An electrical cabinet of roughly 45 kg hangs on two upright steel bars at the back of a machine. This part ties the uprights together at their feet, so that the stand doesn't lean sideways. The uprights' inner faces are 660 mm apart. Each upright is 25 mm deep and rises from the flat top of the machine's base, the datum for heights. The cabinet's front wall lies flush against their rear faces, and a cable-entry frame sticks out of it from 75 mm upward. Allow for someone leaning on the cabinet's top: 300 N sideways, 605 mm above the base. One is made each year for indoor use.

To stop sideways lean, the tie needs height where it meets the uprights; its thickness matters little. I use S235 flat bar, 65 x 10 mm, sawn to 660 mm and welded between them.

The height of 65 mm stays 10 mm below the cable-entry frame and gives each end a long upright weld. Leaning puts about 300 N x 573 mm = 172 Nm on the tie's level. If its two ends took all of that, each would carry 86 Nm: 86,000/(10 x 65²/6) = 12 N/mm². A round rod or a thin strip would hold the spacing but not the corners.

Ten millimetres of thickness fits well inside the uprights' 25 mm. Set flush with their rear faces, the bar leaves 15 mm free in front. It has no holes, since nothing is fixed to it.

The model, in CadQuery:

```python
"""Stand bottom rail."""

import cadquery as cq

STAND_XS = (-695, -5)
STAND_BAR = (30, 25)

length = STAND_XS[1] - STAND_XS[0] - STAND_BAR[0]

result = cq.Workplane("XY").box(length, 10, 65, centered=False).translate((0, -10, 0))
```
